- One side of an undriven leg link in a small fighting robot; it keeps two leg blocks parallel.
- Datum: midway between its pivots, z along the link, x forward. The pivots lie at z ±37.
- Each pivot runs in a flanged ball bearing: 8 mm outside, flange 9.2 x 0.6 mm on the outer face.
- A cross plate, 43 mm long, meets the inner face at x 5 to 6.5. A corner bar behind it has M2 threads at x 3, z ±10 and ±19.5.
- The leg blocks turn at least 1.4 mm inside the inner face.
- It pulls or pushes with up to 68 N between the pivots in a fall.
- Indoors, some dust. 160 a year.

The load runs straight from pivot to pivot, so the plate is a plain strip with round ends: 87 x 13 mm, laser-cut from 1.5 mm aluminium.

The bearings set the width. Their seats are reamed to 7.99 mm for a press fit, and 13 mm leaves 2.5 mm of metal on each side. At 68 N that ring sees 68 / (2 x 2.5 x 1.5) = 9 MPa. A small lead-in on the outer face starts the bearing straight, and its flange then rests on the plate.

The front edge, at x 6.5, ends flush with the cross plate. Four M2 screws go into the corner bar, countersunk in the outer face. The plate's own inner face is flat, since the blocks turn close by. There is also a 2 mm hole at z 27.

The model, in OpenSCAD:

```openscad
// Link side, drawn flat: x is forward, y runs along the link (the brief's z), and the outer face is on top, at z = 1.5.

$fn = 96;

T = 1.5;                            // the plate's thickness
BAR = 4;                            // square corner bar
INSET = BAR / 2;                    // from a wall to the screws in its corner bar
M2_HOLE = 2.2;
SUNK_HEAD = 3;                      // JCIS 10-70 type 1 countersunk head, M2
TOOL_HOLE = 2;
LEAD_IN = 0.3;
BEARING_D = 8;
SEAT = BEARING_D - 0.01;            // reamed for a press fit
LINK = 74;                          // between the pivots
LINK_W = 13;
LINK_BAR_X = LINK_W / 2 - T - INSET;
LINK_SIDE_ROW = [-19.5, -10, 10, 19.5];
LINK_SIDE_SCREWS = [for (z = LINK_SIDE_ROW) [LINK_BAR_X, z]];
LINK_TIE_HOLE = 27;
eps = 0.01;

module holes(points, diameter) {
    for (p = points)
        translate([p[0], p[1], -eps])
            cylinder(h = T + 2 * eps, d = diameter);
}

// Through holes with a 90 degree countersink in the top face.
module countersunk_holes(points, r, sink_r) {
    for (p = points)
        translate([p[0], p[1], 0])
            rotate_extrude()
                polygon([
                    [0, -eps],
                    [r, -eps],
                    [r, T - (sink_r - r)],
                    [sink_r + eps, T + eps],
                    [0, T + eps]
                ]);
}

// For M2 countersunk screws.
module sunk_holes(points) {
    countersunk_holes(points, M2_HOLE / 2, SUNK_HEAD / 2);
}

// Reamed for MF83 bearings, with a lead-in on the flange's side.
module bearing_seats(points) {
    countersunk_holes(points, SEAT / 2, BEARING_D / 2 + LEAD_IN);
}

module plate() {
    difference() {
        linear_extrude(height = T)
            hull()
                for (y = [-LINK / 2, LINK / 2])
                    translate([0, y])
                        circle(d = LINK_W);
        bearing_seats([[0, -LINK / 2], [0, LINK / 2]]);
        holes([[0, LINK_TIE_HOLE]], TOOL_HOLE);
        sunk_holes(LINK_SIDE_SCREWS);
    }
}

plate();
```
